A toy drone's slide-in battery has a case 28 wide, 66.5 long and 13 mm high, split at half height; this is the upper half, 300,000 a year. Distances run rearward from the front end and sideways from the centreline, in mm. The lower half has four ledges at ±9.2, at 7.5 and 62, with undersides 11 below the case's top, over pockets that are open from below. Its rear wall is cut away, 12 wide and 5.6 down from the seam, over a latch whose top lies 11.3 below the case's top and rises by 2.2 at the rear when pressed. A pouch cell of 25 x 42 x 8 hangs from this part on 1 mm foam tape, from 11.5 to 53.5. A circuit board, 25.4 x 10.4 x 0.8, stands upright 1.1 behind the front. Spring contacts reach it through the front at ±3, a micro-USB plug through one side at 3.2, and its charger gets warm. The bay is 28.4 wide and 13.25 high above its sill, and its lintel has a slot 1.9 wide, 6.4 off centre toward the USB side, reaching 1.9 above the case. The battery must not go in upside down, and children must not reach the cell.

Both halves snap together, because screws would cost length and time. The lid is moulded in ABS with 0.9 mm walls, which leaves 26.2 mm inside for the 25 mm cell.

Four hooks reach down to the ledges. Each is 1 mm thick and about 10 mm long, so passing its 0.5 mm barb strains it by 1.5 x 1 x 0.5 / 10.2² = 0.7%. A window over each barb lets the mould's steel form it without a slide.

The hooks alone don't keep children from the cell. Each is 3 mm wide, so in ABS of 2300 MPa a pencil's point in its open pocket bends it free with 3 x 2300 x 0.25 x 0.5 / 10.2³ = 0.8 N. So a bead of ABS cement round the seam bonds the halves as they snap shut. Less its windows, the seam is about 155 mm long and 0.9 wide, and even at 1 MPa it holds 155 x 0.9 x 1 = 140 N. The hooks have 0.12 mm of play, so the halves are pressed together until the cement grips. The case can't be opened again, and a worn cell is replaced with its whole battery.

A rib 1.1 mm wide and 1.6 high runs along the top, 6.4 mm off centre. It passes the lintel's slot one way up only. The nose is chamfered by 0.9 mm to find the bay.

Half of the contact window and half of the USB mouth are cut in the edge. Two short ribs back the board against the contacts. Three slots vent the charger, and a 2.4 mm skirt narrows the gap in the rear wall over the latch.

That gap is still 12 mm wide and 2.4 high, as the latch needs 2.2 to swing, and a nail pushed through it would meet the cell. So a cross wall stands behind the cell, 55 mm from the front, 24 wide and 0.8 thick at its lower edge, reaching 10.2 below the case's top. That is 0.3 past the cell's underside and still 0.2 clear of the pressed latch, which rises by 0.9 there.

The model, in FreeCAD:

```python
"""Battery lid, placed as in the drone: x runs from the centreline toward the USB mouth, y rearward with the case's front at -12, and z up with the case's top at 22.45."""

import math
import FreeCAD as App
import Part
from FreeCAD import Vector

WALL = 0.9
RIB = 1.0
DRAFT = 1.0
PLAY = 0.1
BELLY = 8.5
HOOK_W, HOOK_WINDOW, HOOK_PLAY, BARB, BARB_H = 3, 1.5, 0.12, 0.5, 1.5
PACK_W = 28
PACK_FRONT = -12
PACK_BACK = 54.5
PACK_H = 13
PACK_WALL = 0.9
PACK_LEAD_IN = 0.9
PACK_KEY_X, PACK_KEY_W, PACK_KEY_H = 6.4, 1.1, 1.6  # upside down, this rib butts on the bay's sill
PACK_HOOKS = [(9.2, -4.5, -1), (9.2, 50, 1)]  # x, y and the way that the barb points
PACK_VENT, PACK_VENT_Y, PACK_VENT_PITCH, PACK_VENTS = (1.1, 4), -5, 2.2, 3  # over the charger; the case is closed over the cell
PAD_WINDOW = (11, 7.4)
USB_MOUTH = (3.2, 8.2)
LATCH_W = 10
BACKER_X = 1
BACKER_H = 1.2
SCREEN_Y, SCREEN_W, SCREEN_T, SCREEN_H = 43, 24, 0.8, 10.2  # cross wall behind the cell; it ends below the cell and 0.2 above the pressed latch
CHARGER_T = 0.8
FLOOR = BELLY + WALL
PACK_Z = FLOOR + PLAY / 2
PACK_SEAM, PACK_TOP = PACK_Z + PACK_H / 2, PACK_Z + PACK_H
PACK_CATCH = PACK_Z + BARB_H + 0.5
PAD_Y = PACK_FRONT + PACK_WALL + 2 * PLAY


def tan(degrees):
    return math.tan(math.radians(degrees))


def whole(half):
    """A list of places, with its mirror image about x = 0."""
    return list(half) + [(-p[0], *p[1:]) for p in reversed(half) if p[0]]


def rectangle(x0, y0, x1, y1, r=0):
    (x0, x1), (y0, y1) = sorted((x0, x1)), sorted((y0, y1))
    return x0, y0, x1, y1, r


def centred(x, y, width, length, r=0):
    return rectangle(x - width / 2, y - length / 2, x + width / 2, y + length / 2, r)


def plan(outline, z=0, inset=0):
    """The wire of a rectangle, with rounded corners if it has a radius, at height z and moved in by inset."""
    x0, y0, x1, y1, r = outline
    x0, y0, x1, y1 = x0 + inset, y0 + inset, x1 - inset, y1 - inset
    if not r:
        return Part.makePolygon([Vector(x0, y0, z), Vector(x1, y0, z), Vector(x1, y1, z), Vector(x0, y1, z), Vector(x0, y0, z)])
    r -= inset
    d = r * (1 - math.sqrt(0.5))
    bends = [
        (Vector(x0, y0 + r, z), Vector(x0 + d, y0 + d, z), Vector(x0 + r, y0, z)),
        (Vector(x1 - r, y0, z), Vector(x1 - d, y0 + d, z), Vector(x1, y0 + r, z)),
        (Vector(x1, y1 - r, z), Vector(x1 - d, y1 - d, z), Vector(x1 - r, y1, z)),
        (Vector(x0 + r, y1, z), Vector(x0 + d, y1 - d, z), Vector(x0, y1 - r, z)),
    ]
    edges = []
    for bend, following in zip(bends, bends[1:] + bends[:1]):
        edges.append(Part.Arc(*bend).toShape())
        edges.append(Part.LineSegment(bend[-1], following[0]).toShape())
    return Part.Wire(edges)


def prism(outline, z0, z1, draft=DRAFT, inset=0):
    """An outline drawn from z0 to z1, narrowing on the way by its draft."""
    if not draft:
        return Part.Face(plan(outline, z0, inset)).extrude(Vector(0, 0, z1 - z0))
    return Part.makeLoft([plan(outline, z0, inset), plan(outline, z1, inset + abs(z1 - z0) * tan(draft))], True, True)


def across(section, x0, x1):
    """A section in y and z, drawn along x from x0 to x1."""
    points = [Vector(x0, y, z) for y, z in section]
    return Part.Face(Part.makePolygon(points + points[:1])).extrude(Vector(x1 - x0, 0, 0))


def rib(outline, root, tip):
    """A rib whose outline is given at its tip; it grows toward its root."""
    return prism(outline, tip, root, -0.6)


def hook_window(x, y, way, face, catch):
    """The room under a hook's barb, out through the wall that it stands on, which the mould's steel takes up."""
    return rib(rectangle(x - HOOK_W / 2 - 0.3, y, x + HOOK_W / 2 + 0.3, y + way * HOOK_WINDOW), face, catch)


def hook(x, y, way, face, catch):
    """A snap hook on the wall whose outside lies at face; its barb points along way from y and catches at the height catch."""
    up = math.copysign(1, catch - face)
    back, root, tip = y - way * RIB, face + up * WALL / 2, catch + up * BARB_H
    section = [(back - way * abs(tip - root) * tan(1.2), root), (y, root), (y, catch), (y + way * BARB, catch), (y + way * BARB, catch + up * 0.4), (y - way * 0.1, tip), (back, tip)]
    return across(section, x - HOOK_W, x + HOOK_W).common(rib(centred(x, y, HOOK_W, 4 * RIB), root, tip))


def pack_nose(level, front, size):
    """The chamfer that leads the pack into its bay."""
    back, y = math.copysign(size + 1, PACK_SEAM - level), front + abs(level - PACK_SEAM) * tan(DRAFT)
    return across([(y + size, level), (y - 1, level), (y - 1, level + back)], -PACK_W, PACK_W)


# the half of the case from the seam to its top
inner = PACK_TOP - PACK_WALL
outline = rectangle(-PACK_W / 2, PACK_FRONT, PACK_W / 2, PACK_BACK, 1.6)
lid = prism(outline, PACK_SEAM, PACK_TOP).cut(pack_nose(PACK_TOP, PACK_FRONT, PACK_LEAD_IN))
room = prism(outline, PACK_SEAM, inner, inset=PACK_WALL)
room = room.cut(pack_nose(inner, PACK_FRONT + PACK_WALL, PACK_LEAD_IN - PACK_WALL / 2))
lid = lid.cut(room)
for side in (1, -1):
    y = PAD_Y + CHARGER_T
    lid = lid.fuse(prism(rectangle(side * BACKER_X, y, side * (BACKER_X + RIB), y + 2), inner + PLAY, inner - BACKER_H, 0))  # backs the board

# windows for the contact pads and the charging socket
lid = lid.cut(prism(centred(0, PACK_FRONT, PAD_WINDOW[0], 2 * PACK_WALL + 0.6), PACK_SEAM, PACK_SEAM + PAD_WINDOW[1] / 2, 3))
lid = lid.cut(prism(centred(PACK_W / 2, PAD_Y + CHARGER_T + 1.3, 2 * PACK_WALL + 0.6, USB_MOUTH[0]), PACK_SEAM, PACK_SEAM + USB_MOUTH[1] / 2))
for k in range(PACK_VENTS):
    lid = lid.cut(prism(centred((k - (PACK_VENTS - 1) / 2) * PACK_VENT_PITCH, PACK_VENT_Y, *PACK_VENT, 0.4), PACK_TOP, inner, 0))

for x, y, way in whole(PACK_HOOKS):  # the seam is cemented too, as the hooks alone can be pushed free
    lid = lid.fuse(hook(x, y, way, PACK_TOP, PACK_CATCH - HOOK_PLAY))
    lid = lid.cut(hook_window(x, y, way, PACK_TOP, PACK_CATCH - HOOK_PLAY))
lid = lid.fuse(prism(rectangle(-LATCH_W / 2 - 0.8, PACK_BACK - PACK_WALL, LATCH_W / 2 + 0.8, PACK_BACK), PACK_SEAM, PACK_SEAM - 2.4, 0.6, -0.02))  # narrows the gap over the latch, which needs room to swing
lid = lid.fuse(rib(rectangle(-SCREEN_W / 2, SCREEN_Y, SCREEN_W / 2, SCREEN_Y + SCREEN_T), PACK_TOP - PACK_WALL / 2, PACK_TOP - SCREEN_H))  # keeps a nail through that gap from the cell
nose, tail = PACK_FRONT + PACK_LEAD_IN + 2 * PLAY, PACK_BACK - 2 * PACK_WALL
lid = lid.fuse(prism(rectangle(PACK_KEY_X - PACK_KEY_W / 2, nose, PACK_KEY_X + PACK_KEY_W / 2, tail, 0.5), PACK_TOP - PLAY, PACK_TOP + PACK_KEY_H))

result = lid.removeSplitter()
Part.show(result)
```
